- Holds two crash buffers, one for each direction of a robot's shoulder joint.
- It sits on a fixed pin, 50 mm in diameter and 42 mm long. Datum: the pin's axis, 205 mm from the joint's axis and parallel to it.
- Two moving 50 mm pins travel on the same 205 mm circle, one from either side. Each should touch its buffer when its centre is 39° from the fixed pin.
- The buffers are bought: 40 mm in diameter, 75 long, with an M8 stud of 10 mm. They fold by 52 mm at 100 kN.
- Room: 45 mm between the castings, along the pin. A round reducer of 163 mm radius turns about the joint's axis.
- It must come off to renew the buffers.
- 1,000 a year.

Each buffer should point along the path of the pin that strikes it. That path is an arc: the line between the two pins leans 19.5° at first touch and 12° when the buffer is spent. The block's ends are therefore mitred 16°, the middle of the stroke.

First touch at 39° means 137 mm between pin centres. Less 75 mm of buffer and 25 mm of pin radius, the end faces belong about 37 mm from the fixed pin's axis. A bar 76 mm long in the middle puts them at 36.5.

It is sawn from 70 × 40 mm flat bar in S355. The 40 mm fit between the castings, and the half width of 35 clears the reducer, 42 mm away. A 50 mm bore takes the pin, where 100 kN gives 50 MPa of bearing pressure.

Each end has an M8 thread for a stud. An M8 set screw from the long side keeps the block from turning.

The block does not come off as the brief asks while both castings are in place: it would have to slide 40 mm along the pin, and the room leaves it 5. The buffers are renewed without that. With the moving pins turned well away, each buffer is unscrewed where it stands, and needs 10 mm of free room beyond its nose.

The need still stands, and for it the block must change: it must be sawn in two across the middle of the bore, with a 10 mm strap on the long side that holds the halves together round the pin by two M8 screws in each. The set screw then has its thread in the strap. With buffers and strap off, the halves draw away from the pin to either side, and need no room along it.

The part in CadQuery (millimetres):

```python
"""Stop block. The origin is the middle of its lower end; the pin's axis runs along y at z = 38, and the joint's axis lies toward -x."""

import math
import cadquery as cq

LEAD_IN = 0.5

STOP_D = 50
BUFFER_STUD = (8, 10)
STOP_BLOCK = (70, 40, 76)
STOP_BLOCK_MITRE = 16

width, height, length = STOP_BLOCK
rise = width / 2 * math.tan(math.radians(STOP_BLOCK_MITRE))

# Flat bar along z, with both ends mitred so that it is longest at +x
result = (
    cq.Workplane("XZ")
    .polyline([(-width / 2, rise), (width / 2, -rise), (width / 2, length + rise), (-width / 2, length - rise)])
    .close()
    .extrude(height / 2, both=True)
)

# Bore for the pin, with a lead-in at the near side
result = (
    result.faces("<Y")
    .workplane(origin=(0, -height / 2, length / 2))
    .hole(STOP_D)
    .faces("<Y")
    .edges("%CIRCLE")
    .chamfer(LEAD_IN)
)

# Threaded holes from both mitred ends and the +x side into the bore
for angle in (-STOP_BLOCK_MITRE, 90, 180 + STOP_BLOCK_MITRE):
    a = math.radians(angle)
    plane = cq.Plane(origin=(0, 0, length / 2), xDir=(0, 1, 0), normal=(math.sin(a), 0, math.cos(a)))
    result = result.cut(cq.Workplane(plane).circle(BUFFER_STUD[0] / 2).extrude(length))
```
